- Holds the forearm half of a coaxial electrical contact at a prosthetic wrist, and covers the forearm's opening while the hand is off.
- Datum: upper face of the wrist ring's floor, on the wrist axis; plus toward the hand.
- Ring floor: 3 mm thick, bore 36 mm. M2 threads at radius 20.3 mm, at 0, 120 and 240°.
- The way in, from above, is a 40 mm bore with notches at the same three angles, reaching radius 22.9 mm over 46° each.
- Contact plug: 10 mm neck, reaching 3 mm below its 14 mm flange. The flange's underside belongs at +2.5 mm.
- The hand's wrist tube turns above, its end at +4 mm, 21 to 24.2 mm across.
- The mating half enters blind and turns; keep the plug within 0.2 mm of the axis.
- It carries none of the hand's load. Sweat is possible.
- Yearly need: 200.

Centring decides this piece. Screws in clearance holes can't place the plug, so a spigot does. Spigot, shoulder and plug seat are turned in one chucking from 6061, which keeps them concentric.

- Spigot 35.96 mm in the 36 mm bore: 0.02 mm off centre at most from play. Seat 10.05 mm on the 10 mm neck: 0.025 mm more. That leaves most of the 0.2 mm for run-out.
- A groove 1 mm wide at the spigot's root lets the shoulder seat flat.
- The spigot is hollowed to 32 mm to save mass.
- The disc is 39 mm across, so it passes the 40 mm way in. Three ears, 8 mm wide and 45.5 mm over their tips, pass the notches and take the screws.
- It is 2.5 mm thick, which sets the plug's height and leaves 1.5 mm to the turning tube.

The part in build123d (millimetres):

```python
"""Contact holder. Carries the coaxial plug and shuts the forearm while the hand is off. Its ears pass the notches; its spigot in the ring's floor puts the plug on the wrist's axis.
z = 0 is the forearm's rim; the upper face of the ring's floor, the brief's datum, lies at z = -25.7."""

import math
from build123d import *

PLAY = 0.04  # off a shaft that runs or slides in
GLUE_LINE = 0.05
CLEAR = {2: 2.2, 2.5: 2.7, 3: 3.4}  # clearance holes
EXTERNAL_CIRCLIP_T = 1.2  # ring thickness
SHIM_T = 0.5
PLATFORM_Z = 1.5
FLANGE_T = 3.6
WRIST_BUSH = (28, 5.6, 35, 1)  # outside, long, flange, flange thickness
COUPLING_L = 12
RING_D = 50
RING_BORE = 36
RING_FLOOR = 3
HOLDER_T, HOLDER_CIRCLE = 2.5, 20.3
HOLDER_D, HOLDER_EARS_D, HOLDER_EAR_W, HOLDER_EAR_R = 39, 45.5, 8, 3  # disc; over the ears, their width, the radius at their roots
HOLDER_SPIGOT, HOLDER_HOLLOW, HOLDER_RELIEF = RING_BORE - PLAY, 32, (RING_BORE - 0.6, 1)  # centres it in the ring: outside, inside; floor and width of the groove at its root
WAVE = (35, 25.3, 0.8, 1.4)  # outside, bore, thickness, working height
COAX_NECK = 10
FLANGE_Z = PLATFORM_Z - FLANGE_T
COUPLING_TOP = FLANGE_Z - WRIST_BUSH[3]
COUPLING_Z = COUPLING_TOP - COUPLING_L
WAVE_Z = COUPLING_Z - WRIST_BUSH[3] - SHIM_T - WAVE[3]
CIRCLIP_Z = WAVE_Z - SHIM_T - EXTERNAL_CIRCLIP_T
PLUG_END = CIRCLIP_Z - 2
HOLDER_TOP = PLUG_END - 1.5
HOLDER_Z = HOLDER_TOP - HOLDER_T
RING_Z = HOLDER_Z - RING_FLOOR
CUT = Mode.SUBTRACT


def polar(radius, degrees, centre=(0, 0)):
    return centre[0] + radius * math.cos(math.radians(degrees)), centre[1] + radius * math.sin(math.radians(degrees))


HOLDER_SCREWS = [polar(HOLDER_CIRCLE, 120 * k) for k in range(3)]  # under the notches, where a key reaches them


def turned(*profile):
    """A round piece from its half section, as (diameter, z)."""
    with BuildPart() as piece:
        with BuildSketch(Plane.XZ):
            Polygon(*[(d / 2, z) for d, z in profile], align=None)
        revolve(axis=Axis.Z)
    return piece.part


def washer(outside, bore, thick):
    return turned((bore, 0), (outside, 0), (outside, thick), (bore, thick))


HOLDER_SEAT = COAX_NECK + GLUE_LINE
CONTACT_HOLDER = [(HOLDER_SPIGOT - 1, RING_Z), (HOLDER_SPIGOT, RING_Z + 0.5), (HOLDER_SPIGOT, HOLDER_Z), (HOLDER_EARS_D, HOLDER_Z), (HOLDER_EARS_D, HOLDER_TOP),
                  (HOLDER_SEAT + 1, HOLDER_TOP), (HOLDER_SEAT, HOLDER_TOP - 0.5), (HOLDER_SEAT, HOLDER_Z), (HOLDER_HOLLOW, HOLDER_Z), (HOLDER_HOLLOW, RING_Z)]

with BuildPart() as holder:
    with BuildSketch(Plane.XY.offset(RING_Z)) as outline:
        Circle(HOLDER_D / 2)
        with PolarLocations(HOLDER_CIRCLE, 3):
            Rectangle(HOLDER_EAR_W, HOLDER_EAR_W)
        fillet(outline.vertices().sort_by_distance((0, 0, 0))[:6], HOLDER_EAR_R)
        with Locations(*HOLDER_SCREWS):
            Circle(CLEAR[2] / 2 + 0.1, mode=CUT)
    extrude(amount=RING_FLOOR + HOLDER_T)
    add(turned(*CONTACT_HOLDER), mode=Mode.INTERSECT)
    add(Pos(0, 0, HOLDER_Z - HOLDER_RELIEF[1]) * washer(RING_D, *HOLDER_RELIEF), mode=CUT)

result = holder.part
```
